- Grips and seals the pipette in the nose of a hand-held pipette controller.
- Pipette tops are 4.8 to 8.0 mm across. They go in with 20 N at most and hold with 3 N at least; misuse is 20 N upward.
- Datum: the floor inside the nose cone, heights upward. The pipette enters through a 10 mm hole in this floor.
- Cone bore: 17 mm at the floor, widening evenly to 19 mm at 40 mm, then flaring out.
- Disc filter: lower face at 51.4 mm. Its Luer spigot points 8 mm down, 3.96 mm across at the tip, with a 6% taper.
- The joints to pipette and spigot hold 30 kPa, suction or pressure.
- Pulling the filter upward must bring the holder out of the cone.
- May be wetted by samples; rinsed, then autoclaved at 121 °C for 20 minutes.
- 20,000 a year.

One bore must take every top from 4.8 to 8 mm, so it tapers from 9.3 to 4.3 mm over 22 mm. An 8 mm top first touches about 6 mm in, a 4.8 mm top about 20 mm in. The small one is gripped over a short length, so its hold must be tested.

Silicone, compression moulded, stretches and survives the autoclave.

Rubber hardly changes volume, so it needs somewhere to go when a wide top is pushed in. The body is therefore only 13 mm across, carried in the cone by a bottom land and nine fins, 1.6 mm thick at 4.4 mm pitch. The gaps between them let it bulge.

Eight fins clear the cone by 0.05 mm. Only the top one grips, by up to 0.1 mm. Above, a 3.6 mm bore squeezes the filter's spigot by 0.2 to 0.4 mm a side along 8 mm, a much stronger hold, so the holder follows the filter out.

The part in build123d (millimetres):

```python
"""Pipette holder. z points up; the floor inside the nose cone lies at z = -63 (HOLDER_Z)."""

from build123d import *

TIP_Z = -65
FILTER_Z = -11.6
HOLDER_Z, HOLDER_R, HOLDER_TAPER = TIP_Z + 2, 8.5, 0.025


def seat_r(z):
    """The cone's bore, in which the holder lies."""
    return HOLDER_R + HOLDER_TAPER * (z - HOLDER_Z)


core, fin, pitch = 6.5, 1.6, 4.4
outside = [(HOLDER_R - 0.6, HOLDER_Z), (seat_r(HOLDER_Z + 1), HOLDER_Z + 1), (seat_r(HOLDER_Z + 2.5), HOLDER_Z + 2.5), (core, HOLDER_Z + 2.5)]
for k, tight in enumerate([-0.05] * 8 + [0.1]):  # only the top fin grips the cone, so the holder comes out on the filter
    z = HOLDER_Z + 5 + k * pitch
    outside += [(core, z), (seat_r(z) + tight, z), (seat_r(z + fin) + tight, z + fin), (core, z + fin)]
with BuildPart() as holder:
    with BuildSketch(Plane.XZ):  # serological pipette nose: 9.3 to 4.3 over 22; the top grips the filter's Luer spigot
        Polygon((4.65, HOLDER_Z), *outside, (core, FILTER_Z), (1.8, FILTER_Z), (1.8, FILTER_Z - 9), (2.15, HOLDER_Z + 22), align=None)
    revolve()

result = holder.part
```
